A dark panel in the nose of a floor robot. It hides the camera board and holds it in place.

- Datum: the robot's vertical axis for radii and forward distances; x across and y up from the lens centres.
- In front: a bezel whose curved back has a radius of 177.4 mm, with an opening of 95 × 30 mm and 11 mm corners. Along the top it ends about 1.3 mm above the opening; over it stands the bumper's inner face, which leans in to a radius of 177.4 mm at y 18.5.
- Behind: a flat board, front face 163.6 mm ahead of the axis, with screw holes at (24.5, 3.5) and (−24.5, −3.5) for 2.2 mm tapping screws.
- Two lens barrels, 12.6 mm across, at x ±34; lens fronts at 173.3 mm. Each sees 136° and must not be shaded.
- A light bar, 38.94 × 3.94 mm, centred at (0, 1), shines forward.
- It rides on the bumper and takes light knocks.
- Yearly need: 300,000.

The panel follows the bezel's curve, so I mould it in dark polycarbonate, which takes knocks, as a curved shell just under 2 mm thick. At 102 × 37 mm it reaches 3.5 mm past the bezel's opening all round. Below and at the sides that is all glue line; along the top the bezel leaves only about 1.3 mm of it, which will do, as the other three sides carry the panel.

The lenses look through open 13 mm holes rather than through plastic, so the panel needs no optical finish. The hole's inboard edge is the critical one. Left sharp, it would stand 2.56 mm ahead of the lens, 6.5 mm from its axis, which is 68.5° off axis. The camera needs 68°, so it would clear only while the barrel is centred: the barrel has 0.2 mm of play to each side in its hole, and that much inboard leaves 67.9°. So the front of each hole's inboard edge has a 45° bevel that runs 1 mm down the hole. It meets the surface 2.74 mm ahead of the lens, 7.68 mm from its axis. That gives 70.3°, and 69.9° with the barrel hard over.

A raised field of 90 × 20 mm stands 0.65 mm proud inside the bezel. A slot of 39 × 4 mm seats the light bar with 0.06 mm of play for glue. Two bosses reach back to the board, so one moulding sets the distance from lens to surface. Holes and bosses all lie along the mould's pull.

CAD program (CadQuery, mm):

```python
"""Camera window."""

import math
import cadquery as cq

DRAFT = 0.6
WALL = 2
SIDES = (1, -1)
SMALL = dict(boss=4.8, pilot=1.7)  # tapping screw 2.2
EYE_X = 34
EYE_D = 13
EYE_BEVEL = 1  # down the hole, at its inboard edge
WINDOW_W, WINDOW_H, WINDOW_R = 95, 30, 177.4
LIGHT_W, LIGHT_H, LIGHT_Y = 39, 4, 1
CAMERA_BOARD_Y = 163.6
CAMERA_SCREW_X = 24.5
CAMERA_SCREW_Y = 3.5


def pad(w, h, r, y=0):
    """A rounded rectangle about (0, y), drawn through the window."""
    return cq.Workplane("XY", origin=(0, y, 160)).rect(w, h).extrude(25).edges("|Z").fillet(r)


def post(points, d, z0, z1, angle=DRAFT):
    """Round posts from z0 to z1, narrowing on the way."""
    height = abs(z1 - z0)
    cone = cq.Solid.makeCone(
        d / 2,
        d / 2 - height * math.tan(math.radians(angle)),
        height,
        cq.Vector(0, 0, z0),
        cq.Vector(0, 0, math.copysign(1, z1 - z0)),
    )
    return cq.Workplane("XY").pushPoints(points).eachpoint(lambda loc: cone.moved(loc))


def drum(outer, inner):
    return cq.Workplane("XZ").circle(outer).circle(inner).extrude(30, both=True)


EYES = [(s * EYE_X, 0) for s in SIDES]
CAMERA_SCREWS = [(s * CAMERA_SCREW_X, s * CAMERA_SCREW_Y) for s in SIDES]

window = drum(WINDOW_R - 0.05, WINDOW_R - WALL).intersect(pad(WINDOW_W + 7, WINDOW_H + 7, 12))
raised = drum(WINDOW_R + 0.6, WINDOW_R - 1).intersect(
    pad(90, 20, 9.9).cut(pad(LIGHT_W + 6, 9, 2.5, LIGHT_Y))
)

# Screw bosses, with their pilot holes
boss_top = WINDOW_R - 2.6
boss_d = SMALL["boss"] + 0.02 * (boss_top - CAMERA_BOARD_Y)
bosses = post(CAMERA_SCREWS, boss_d, boss_top, CAMERA_BOARD_Y)
pilots = post(CAMERA_SCREWS, SMALL["pilot"] + 0.06, CAMERA_BOARD_Y, CAMERA_BOARD_Y + 10)

eyes = cq.Workplane("XY", origin=(0, 0, 165)).pushPoints(EYES).circle(EYE_D / 2).extrude(20)
foot = math.sqrt((WINDOW_R + 0.6) ** 2 - (EYE_X - EYE_D / 2) ** 2) - EYE_BEVEL
bevels = post(EYES, EYE_D + 4, foot + 2, foot - 1, 45)  # bevels the inboard edges, out of the cameras' view

result = (
    window.union(raised)
    .union(bosses)
    .cut(pilots)
    .cut(eyes)
    .cut(bevels)
    .cut(pad(LIGHT_W, LIGHT_H, 1.5, LIGHT_Y))
)
```
